Inside a robot's forearm, hoses and lines pass along the roll axis, and the wrist's motor cables are laid round them. A fixed pipe has to keep the two apart while the forearm turns ±200° about it.

Datum is the ledge in the pipe's holder, against which its rear end stops.
- Holder: bore 54 mm, 10 mm deep, narrowing to 50 mm behind the ledge. It is the only support.
- From 23 to 153 mm, a liner of 70 mm bore turns round the pipe. Cables up to 5 mm thick lie between them.
- From 199 to 211 mm, a turning bulkhead with a 60 mm bore, which the pipe must pass through but not touch.

The lines need at least 45 mm of clear bore and may push sideways with 50 N. Both ends must be kind to cables. We build 400 arms a year.

Two limits fix the diameters. Cables of 5 mm need room to slide inside the 70 mm liner, and the lines want 45 mm or more. A drawn tube of 55 x 50 leaves 7.5 mm outside for the cables and 2.5 mm in the bulkhead, with a bore that runs flush into the holder's.

Drawn 6061 tube needs only facing, a turned seat and rounded edges at the free end. Turning the whole pipe from bar would waste most of the metal. It is tumbled, which takes the sharp edges off. That breaks them by only about 0.2 mm, which is too little at the free end, where the lines rub with up to 50 N as the forearm turns. So the inner and outer edges of that end are turned to a radius of 1 mm, which leaves 0.5 mm of the wall flat between them. The outer radius widens the gap in the bulkhead only over its last millimetre; the other 11 mm keep their 2.5 mm.

The length of 211 mm brings the end level with the bulkhead's far face, so no cable can slip between pipe and bulkhead into the lines' way.

The rear end is turned to 54.09 mm for a press fit in the 54 mm holder, with a lead-in. The seat is slightly longer than the holder's bore, so the pipe stops on the ledge and not on its own step.

A push of 50 N at the tip bends the tube by 0.014 mm, so its 2.5 mm wall is stiff enough.

The model, in build123d:

```python
"""Guide pipe. Its free end is at z = 0, and the end that stops on the holder's ledge at z = 211."""

import math
from build123d import *

LEAD = 0.5


def rounded_path(corners, inset=0.0):
    """Corners (u, v, radius) as (start, middle, end) of each corner's arc, counter-clockwise, moved in by inset."""
    points = [Vector(c[0], c[1]) for c in corners]
    if sum(a.cross(b).Z for a, b in zip(points, points[1:] + points[:1])) < 0:
        return rounded_path(corners[::-1], inset)
    path = []
    for k, corner in enumerate(corners):
        into, out = (points[k] - points[k - 1]).normalized(), (points[(k + 1) % len(points)] - points[k]).normalized()
        turn = math.atan2(into.cross(out).Z, into.dot(out))
        inward = (Vector(-into.Y, into.X) + Vector(-out.Y, out.X)).normalized()
        at = points[k] + inward * (inset / math.cos(turn / 2))
        r = max(corner[2] - math.copysign(1, turn) * inset, 0.5) if len(corner) > 2 and corner[2] else 0
        reach = r * abs(math.tan(turn / 2))
        path.append((at - into * reach, at + inward * math.copysign(r / math.cos(turn / 2) - r, turn), at + out * reach))
    return path


def outline(corners, inset=0.0):
    path = rounded_path(corners, inset)
    edges = []
    for (a, m, b), (c, _, _) in zip(path, path[1:] + path[:1]):
        edges += [Edge.make_three_point_arc(a, m, b)] if (a - b).length > 1e-6 else []
        edges += [Edge.make_line(b, c)] if (b - c).length > 1e-6 else []
    return Face(Wire(edges))


def turned(profile, plane=Plane.XY, mode=Mode.ADD):
    """Revolves a profile of (diameter, height, radius) about the plane's normal."""
    section = Plane(plane.origin, x_dir=plane.x_dir, z_dir=-plane.y_dir) * outline([(d / 2, *rest) for d, *rest in profile])
    return revolve(section, Axis(plane.origin, plane.z_dir), mode=mode)


def lathe(outside, inside=()):
    """A turned piece from its outside and its bore, both listed upward."""
    turned([*outside, *(inside[::-1] or ((0, outside[-1][1]), (0, outside[0][1])))])


CASE_REAR = 85
PIPE_D = 55
PIPE_BORE = 50
PIPE_TO = 308
FUNNEL_SEAT = 12
PIPE_SEAT = 54
PIPE_TIGHT = 0.09
PIPE_ROUND = 1  # radius of both edges of the free end, where the lines rub
PIPE_LONG = PIPE_TO - CASE_REAR - FUNNEL_SEAT
PIPE_END = ((PIPE_D, PIPE_LONG - 12), (PIPE_SEAT + PIPE_TIGHT, PIPE_LONG - 11), (PIPE_SEAT + PIPE_TIGHT, PIPE_LONG - LEAD), (PIPE_SEAT - 2 * LEAD, PIPE_LONG))

with BuildPart() as part:
    lathe(((PIPE_D, 0, PIPE_ROUND), *PIPE_END), ((PIPE_BORE, 0, PIPE_ROUND), (PIPE_BORE, PIPE_LONG)))

result = part.part
```
